- On a robot's forearm and on its wrist, a cable conduit has to be held beside the casting. One part serves both places, 400 a year.
- Datum: the centre of a round milled pad, 62 mm across. The pad has two M8 threads, 14 mm deep and 36 mm apart, one on each side of its centre, on a line square to that from pad to clamp.
- The conduit's clamp is centred 70 mm from there, parallel to the pad's face.
- Clamp: a bought split block, 86 mm wide and 30 mm long, held by two M6 screws 66 mm apart. The conduit's centre is 33 mm above its seat.
- On the forearm the conduit runs along the line from pad to clamp. On the wrist it crosses that line at a right angle.
- Allow 100 N on the conduit in any direction, with constant shaking.

Two directions of conduit would normally mean two parts. Four M6 threads on a 66 mm circle, a quarter turn apart, let the same clamp sit either way, so one flat plate is enough.

It is cut from S235, 86 mm wide to match the clamp, and runs 43 mm past the clamp's centre so that the block is backed in both positions. Two M8 screws, 36 mm apart, hold it on the pad. Their heads stay some 20 mm clear of the clamp.

Strength asks for very little. The worst load pulls the plate away from the pad, so that only the M8 screws hold it: 100 N acting 70 mm from their line and 37 mm above the plate's middle gives at most 11 MPa in the 68 mm of width that their holes leave. The 8 mm thickness is there for the tapped holes, which hold the M6 screws without nuts behind the plate. It is tumbled to take off the edges, and zinc-plated.

CAD program (build123d, mm):

```python
"""Clamp plate."""

import math
from collections import namedtuple
from build123d import *

STOCK = 4
LEAD_IN = 0.8
PITCH = {3: 0.5, 4: 0.7, 5: 0.8, 6: 1, 8: 1.25, 10: 1.5, 12: 1.75, 14: 1.5, 16: 2, 18: 1, 20: 2.5, 24: 3, 35: 1.5, 45: 1.5, 65: 2}
CLEARANCE = {3: 3.4, 4: 4.5, 5: 5.5, 6: 6.6, 8: 9, 10: 11, 12: 13.5, 16: 17.5, 20: 24}
DRILL_POINT = 140
CLAMP_BODY = (86, 30, 66)
CLAMP_SCREWS = 66
BRACKET_SHEET = 8
CLAMP_PLATE_REACH = 70
BRACKET_SCREWS = 36
Hub = namedtuple("Hub", "x y r")  # an outline runs round this centre; a plain (x, y, r) is a rounded corner
Seat = namedtuple("Seat", "on d depth cored at over fit", defaults=(0, 0, ((0, 0),), STOCK + 1, False))  # a round face or bore
Flat = namedtuple("Flat", "on x0 y0 x1 y1 over", defaults=(STOCK + 1,))  # a pad milled level
Holes = namedtuple("Holes", "on at d depth kind point countersink", defaults=("drill", DRILL_POINT, 0))  # drill, tap or ream
Ring = namedtuple("Ring", "on inner outer depth at over fit", defaults=(((0, 0),), 1, False))  # a groove in a face, or the room round a spigot


def polar(r, angle, about=(0, 0)):
    return about[0] + r * math.cos(math.radians(angle)), about[1] + r * math.sin(math.radians(angle))


def ring(d, count, start=0, about=(0, 0)):
    return [polar(d / 2, start + 360 * k / count, about) for k in range(count)]


def grid(width, height, about=(0, 0)):
    return sorted({(about[0] + sx * width / 2, about[1] + sy * height / 2) for sx in (-1, 1) for sy in (-1, 1)})


def up(z, at=(0, 0)):
    """A face that looks along +Z."""
    return Plane((*at, z), (1, 0, 0), (0, 0, 1))


def outline(nodes, inset=0.0):
    """A face bounded by tangent lines and arcs, anticlockwise through hubs and rounded corners."""

    def normals(circles):
        pairs = zip(circles, circles[1:] + circles[:1])
        return [math.atan2(b[1] - a[1], b[0] - a[0]) - math.acos((a[2] - b[2]) / math.dist(a[:2], b[:2])) for a, b in pairs]

    def spot(circle, angle):
        return Vector(circle[0] + circle[2] * math.cos(angle), circle[1] + circle[2] * math.sin(angle))

    ways = normals([n if isinstance(n, Hub) else (*n[:2], 0) for n in nodes])
    arcs = []
    for node, before, after in zip(nodes, ways[-1:] + ways, ways):
        x, y, r = node
        turn = (after - before) % math.tau
        if not isinstance(node, Hub):
            if turn > math.pi:
                turn, r = turn - math.tau, -r
            x, y, _ = spot((x, y, -r / math.cos(turn / 2)), before + turn / 2)
        arcs.append([spot((x, y, r - inset), before + turn * k / 2) for k in range(3)])
    edges = []
    for arc, following in zip(arcs, arcs[1:] + arcs[:1]):
        if arc[0] != arc[2]:
            edges.append(Edge.make_three_point_arc(*arc))
        edges.append(Edge.make_line(arc[2], following[0]))
    return Face(Wire(edges))


def oblong(x0, y0, x1, y1, r):
    return [(x0, y0, r), (x1, y0, r), (x1, y1, r), (x0, y1, r)]


def turned(profile, on=Plane.XY):
    """A solid of revolution about the plane's normal, from (radius, height) or (radius, height, corner radius)."""
    with BuildPart() as body:
        revolve(on.location * (Plane.XZ * outline([(*p, 0)[:3] for p in profile])), Axis(on.origin, on.z_dir))
    return body.part


def drilled_depth(holes):
    """How deep the drill's full diameter goes."""
    return holes.depth + (2 * PITCH[holes.d] if holes.kind == "tap" else 0)


def drill_size(holes):
    return {"drill": holes.d, "ream": holes.d - 0.3, "tap": round(holes.d - PITCH.get(holes.d, 0) + 0.01, 1)}[holes.kind]


def cutter(cut):
    """What one machined feature takes away, about its own origin."""
    if isinstance(cut, Flat):
        return Solid.make_box(cut.x1 - cut.x0, cut.y1 - cut.y0, cut.over, Plane((cut.x0, cut.y0, 0)))
    if isinstance(cut, Ring):
        r = cut.inner / 2
        tip = [(r - LEAD_IN, cut.over), (r - LEAD_IN, 0), (r, -LEAD_IN)] if cut.fit else [(r, cut.over)]
        return turned([(r, -cut.depth), (cut.outer / 2, -cut.depth), (cut.outer / 2, cut.over), *tip])
    r = cut.d / 2
    if isinstance(cut, Seat):
        mouth = [(r, -LEAD_IN), (r + LEAD_IN, 0), (r + LEAD_IN, cut.over)] if cut.fit else [(r, cut.over)]
        return turned([(0, -cut.depth), (r, -cut.depth), *mouth, (0, cut.over)])
    core, end = drill_size(cut) / 2, drilled_depth(cut)
    step = {"drill": [], "ream": [(r, -end)], "tap": [(core, -cut.depth), (r, -cut.depth)]}[cut.kind]
    mouth = [(r, r - cut.countersink / 2), (cut.countersink / 2 + 0.5, 0.5)] if cut.countersink else [(r, 0.5)]
    return turned([(0, -end - core / math.tan(math.radians(cut.point / 2))), (core, -end), *step, *mouth, (0, 0.5)])


def places(cut):
    return [cut.on.location * Pos(*p) for p in getattr(cut, "at", [(0, 0)])]


def machine(cuts):
    """Takes a table of seats, flats, rings and holes off the part being built."""
    for stage in range(3):  # faces, then fits, then holes
        chosen = [cut for cut in cuts.values() if stage == (2 if isinstance(cut, Holes) else getattr(cut, "fit", 0))]
        if chosen:
            add([tool.moved(place) for cut in chosen for tool in [cutter(cut)] for place in places(cut)], mode=Mode.SUBTRACT)


CLAMP_PLATE_THREADS = ring(CLAMP_SCREWS, 4, about=(0, CLAMP_PLATE_REACH))
CLAMP_PLATE_CUTS = {"clamp screws": Holes(up(BRACKET_SHEET), CLAMP_PLATE_THREADS, 6, BRACKET_SHEET + 2, "tap")}


def clamp_plate_blank():
    with BuildSketch() as blank:
        add(outline(oblong(-CLAMP_BODY[0] / 2, -15, CLAMP_BODY[0] / 2, CLAMP_PLATE_REACH + CLAMP_BODY[0] / 2, 12)))
        with Locations(grid(BRACKET_SCREWS, 0)):
            Circle(CLEARANCE[8] / 2, mode=Mode.SUBTRACT)
    return blank.sketch


with BuildPart() as plate:
    extrude(clamp_plate_blank(), BRACKET_SHEET)
    machine(CLAMP_PLATE_CUTS)

result = plate.part
```
